- Fixed inner member of a hollow turntable's bearing; hoses and cables pass through it, 30 mm clear at least.
- Datum: table axis, z = 0 on the mounting face, plus upward.
- Rollers: 3 x 2.9, crossed, on a 50 mm circle at z 18.5, up to 140 N each. This part has the upper inner flank.
- Retainer ring, with the lower flank: bore 35, z 14.5 to 18.5. Three M2.5 screws come up through it at radius 20.5, from 0°, tips at z 24.5.
- Housing: register of 35 mm, z 13 to 14.5. Five M3 screws from below, radius 20, at 30, 150, 210, 270 and 330°, tips at z 24.5.
- Turning table outside: bore 50.6 up to z 22, then 46 up to z 27.5.
- Seal lip for a 37 mm shaft, z 27.5 to 31.5.
- Grease must not leak past the screws. 1,200 a year.

One flank carries rollers, the top runs under a seal's lip and the rest carries threads, so the sleeve is 100Cr6, turned from tube, induction hardened only at the raceway and on the seal's track, and then ground. The track needs at least 45 HRC, or the lip wears a groove in it.

A neck of 34.98 mm runs down through the retainer ring into the housing's register and centres all three. With a 33 mm bore its wall is 1 mm, enough for a spigot that only locates. It stops 0.2 mm short of the register's floor, so the clamping faces meet first.

The screw holes are opened up as far as z 21, and the threads start there, above the hardened raceway. That leaves 3.5 mm of engagement. They end blind under 1.1 mm of metal, which keeps the grease in.

Outside, the rim is 49.4 mm and the body above it 45.6 mm, each just inside the table's bores. The top is 37 mm for the seal's lip. Its mouth flares to 35.2 mm, so cables don't bear on a sharp corner.

The model, in FreeCAD:

```python
"""Inner sleeve. Lines the bore, and has the upper flank of the inner V."""

import math
import FreeCAD as App
import Part
from FreeCAD import Vector

EDGE = 0.3
LEAD_IN = 0.5  # chamfer of seats and spigots
ROOT_R = 0.6  # inside corners of hardened rings
TAP_DRILL = {2.5: 2.05, 3: 2.5, 4: 3.3, 6: 5}
BORE = 33  # for hoses and cables
REGISTER_Z = 13
HUB_SCREW_R, HUB_SCREW_ANGLES = 20, (30, 150, 210, 270, 330)
ROLLER_D = 3
RACE_R, RACE_Z, RACE_GAP = 25, 18.5, 0.3
VEE = ROLLER_D / math.sqrt(2)  # from a roller's centre to the bottom of either V
VEE_MOUTH = VEE - RACE_GAP
INNER_R = RACE_R - RACE_GAP
PILOT_D, PILOT_PLAY = 35, 0.02  # the sleeve's neck centres retainer and hub
SLEEVE_Z0, BORE_END_Z = REGISTER_Z + 0.2, 29
SLEEVE_Z1, FLARE_D = 31.5, 35.2  # the bore's mouth is flared for the user's cables
SLEEVE_RIM_Z, SLEEVE_BODY_Z, SLEEVE_BODY_D = 21.3, 27.2, 45.6
SLEEVE_THREAD_Z, SLEEVE_TAPPED_Z, SLEEVE_DRILLED_Z = 21, 25.3, 26.1  # above the hardened raceway, and blind to keep the grease in
RETAINER_SCREW_R, RETAINER_SCREWS = 20.5, 3
INNER_SEAL_BORE = 37


def polar(r, angles, centre=(0, 0)):
    return [(centre[0] + r * math.cos(math.radians(a)), centre[1] + r * math.sin(math.radians(a))) for a in angles]


def evenly(count, start=0):
    return [start + 360 * k / count for k in range(count)]


HUB_SCREW_AT = polar(HUB_SCREW_R, HUB_SCREW_ANGLES)
RETAINER_SCREW_AT = polar(RETAINER_SCREW_R, evenly(RETAINER_SCREWS))


def half_section(*corners, rounds=()):
    """The section of a turned piece, from corners (radius, height) or (radius, height, chamfer); those in rounds get a root radius."""
    points = [Vector(c[0], 0, c[1]) for c in corners]
    ends = []  # where each corner's chamfer or radius starts and stops
    for i, c in enumerate(corners):
        p = points[i]
        size = ROOT_R if c in rounds else c[2] if len(c) == 3 else 0
        to_last = (points[i - 1] - p).normalize()
        to_next = (points[(i + 1) % len(points)] - p).normalize()
        ends.append((p + to_last * size, p + to_next * size))
    edges = []
    for i, c in enumerate(corners):
        start, stop = ends[i]
        edges.append(Part.makeLine(ends[i - 1][1], start))
        if c in rounds:  # these corners are square
            centre = start + stop - points[i]
            middle = centre + (points[i] - centre).normalize() * ROOT_R
            edges.append(Part.Arc(start, middle, stop).toShape())
        elif len(c) == 3:
            edges.append(Part.makeLine(start, stop))
    return Part.Face(Part.Wire(edges))


neck = (PILOT_D - PILOT_PLAY) / 2
sleeve = half_section(
    (BORE / 2, SLEEVE_Z0), (neck, SLEEVE_Z0, EDGE), (neck, RACE_Z), (RACE_R - VEE, RACE_Z), (INNER_R, RACE_Z + VEE_MOUTH),
    (INNER_R, SLEEVE_RIM_Z), (SLEEVE_BODY_D / 2, SLEEVE_RIM_Z), (SLEEVE_BODY_D / 2, SLEEVE_BODY_Z, EDGE),
    (INNER_SEAL_BORE / 2, SLEEVE_BODY_Z), (INNER_SEAL_BORE / 2, SLEEVE_Z1, LEAD_IN), (FLARE_D / 2, SLEEVE_Z1), (BORE / 2, BORE_END_Z),
    rounds=[(neck, RACE_Z), (SLEEVE_BODY_D / 2, SLEEVE_RIM_Z), (INNER_SEAL_BORE / 2, SLEEVE_BODY_Z)],
).revolve(Vector(0, 0, 0), Vector(0, 0, 1), 360)
for points, d in ((HUB_SCREW_AT, 3), (RETAINER_SCREW_AT, 2.5)):
    for x, y in points:
        foot = Vector(x, y, RACE_Z)
        sleeve = sleeve.cut(Part.makeCylinder(d / 2 + 0.1, SLEEVE_THREAD_Z - RACE_Z, foot))
        sleeve = sleeve.cut(Part.makeCylinder(d / 2, SLEEVE_TAPPED_Z - RACE_Z, foot))
        sleeve = sleeve.cut(Part.makeCylinder(TAP_DRILL[d] / 2, SLEEVE_DRILLED_Z - RACE_Z, foot))

result = sleeve
Part.show(result)
```
